- Drives a flat conveyor belt, 226 mm wide, which has no edge guides and must stay centred. 240 rollers a year.
- Positions along the axis are from the belt's middle.
- Side bars: inner faces at ±118 mm, 12.7 mm thick.
- Motor side: a gearbox shaft, 16 mm in diameter, reaches in to 93.7 mm. Its key is 5 mm wide, stands 2 mm proud and lies between 94.7 and 116.7 mm.
- Far side: a 6002 bearing (15 x 32 x 9 mm) sits in the bar from 119 to 128 mm.
- A silicone sleeve, 3 mm thick, is glued on for grip and follows the surface under it. Outside it measures 60 mm.
- Torque 12 N m, at most 36 N m. The belt pulls with about 300 N across the axis.
- The belt steps 184 mm in 0.6 s, and may come straight from an 80 °C plate.

The roller must pass on the torque, and steer the belt by its shape alone.

It is turned from 6061-T6 bar and hard anodised. The body is 54 mm in diameter, which the sleeve brings to 60, and 230 mm long, 3 mm clear of each side bar. The middle 110 mm are cylindrical; from there the radius falls by 0.25 mm to each end. The sleeve takes on this crown, and the belt climbs to its middle.

The motor end has a keyed bore 28 mm deep. About 20 mm of key bear in it: at 36 N m that is 36,000 / 8 / (2 x 20) = 112 N/mm², under half of the alloy's yield strength. A wider recess at the bore's floor lets the slotting tool run out.

The far end steps down to a 15 mm journal, with a centre hole for the tailstock.

I leave the body solid: at 1.4 kg it is no burden to a 12 N m drive.

CAD program (build123d, mm):

```python
"""Drive roller. Keyed on the gearbox's shaft at -z; its journal runs in a 6002 bearing."""

import math
from collections import namedtuple
from build123d import *

KEYED = 0.02
K5 = 0.01
CENTRE_HOLE = 3  # deep, 60 degrees
GEAR_SHAFT_D = 16
Key = namedtuple("Key", "wide proud deep")
KEYS = {14: Key(5, 2, 2.3), 16: Key(5, 2, 2.3), 20: Key(6, 2.5, 2.8)}  # DIN 6885, by the shaft's diameter
HUB_RELIEF = 6  # a blind hub has a recess for the slotting tool
ROLLER_D = 60
BEARING_6002 = (15, 20.4, 32, 9)
WIDE = 236
ROLLER_END, ROLLER_HUB = WIDE / 2 - 3, 28  # the drive roller, from its middle, and the depth of its bore
ROLLER_TIP = WIDE / 2 + BEARING_6002[3] + 2
CROWN, CROWN_FLAT = 0.25, 110  # the lanes' rollers fall by this from their middle part to their ends
LAGGING_T = 3
CORE_D = ROLLER_D - 2 * LAGGING_T
X = Vector(1, 0, 0)
Z = Vector(0, 0, 1)


def seat(at, up=Z, along=X):
    """The place of a piece whose z points along up, and whose x points along along."""
    return Location(Plane(at, x_dir=along, z_dir=up))


UP = (Align.CENTER, Align.CENTER, Align.MIN)
CUT = Mode.SUBTRACT


def outline(*points):
    """A sketch through the points (u, v), or (u, v, radius) where the corner is round."""
    with BuildSketch() as sketch:
        with BuildLine():
            Polyline(*[p[:2] for p in points], close=True)
        make_face()
        for u, v, radius in (p for p in points if len(p) == 3):
            fillet(sketch.vertices().sort_by_distance((u, v))[0], radius)
    return sketch.sketch


def block(xs, ys, zs, mode=Mode.ADD):
    """A box between two values on each axis, in the part that is being built."""
    with Locations([(sum(xs) / 2, sum(ys) / 2, sum(zs) / 2)]):
        Box(abs(xs[1] - xs[0]), abs(ys[1] - ys[0]), abs(zs[1] - zs[0]), mode=mode)


def disc(d, z0, z1, at=(0, 0), mode=Mode.ADD):
    """A cylinder along z, in the part that is being built."""
    with Locations([(*at, (z0 + z1) / 2)]):
        Cylinder(d / 2, abs(z1 - z0), mode=mode)


def span(size, middle=0):
    return middle - size / 2, middle + size / 2


def centre_hole(z):
    """The end of a turned outline, where the tailstock holds it."""
    return (CENTRE_HOLE * math.tan(math.radians(30)), z), (0, z - CENTRE_HOLE)


def keyed_bore(d, z0, z1, tight=KEYED):
    """A bore along z with a keyway toward +x, in the part that is being built."""
    disc(d - tight, z0, z1, mode=CUT)
    block((0, d / 2 + KEYS[d].deep), span(KEYS[d].wide), (z0, z1), CUT)


def blind_hub(d, mouth, floor):
    """A keyed bore with a lead-in at its mouth, and a recess and the drill's point at its floor."""
    way = math.copysign(1, floor - mouth)
    keyed_bore(d, mouth, floor)
    disc(d + 2 * KEYS[d].deep + 1, floor - way * HUB_RELIEF, floor, mode=CUT)
    with Locations(seat((0, 0, mouth), Z * way)):
        Cone(d / 2 + 0.5, d / 2 - 0.5, 1, align=UP, mode=CUT)
    with Locations(seat((0, 0, floor), Z * way)):
        Cone((d - 1) / 2, 0, 0.3 * (d - 1), align=UP, mode=CUT)


def crowned_face(d=ROLLER_D):
    """The face of a lane's roller, as (radius, z): the belt climbs to its middle."""
    r = d / 2
    return (r - CROWN, -ROLLER_END), (r, -CROWN_FLAT / 2), (r, CROWN_FLAT / 2), (r - CROWN, ROLLER_END)


end, shoulder, tip, journal = ROLLER_END, WIDE / 2 + 1, ROLLER_TIP, (BEARING_6002[0] + K5) / 2
with BuildPart() as roller:
    with BuildSketch(Plane.XZ):
        add(outline((0, -end), *crowned_face(CORE_D), (9.5, end), (9.5, shoulder), (journal, shoulder), (journal, tip - 1), (journal - 1, tip), *centre_hole(tip)))
    revolve(axis=Axis.Z)
    blind_hub(GEAR_SHAFT_D, -end, ROLLER_HUB - end)

result = roller.part
```
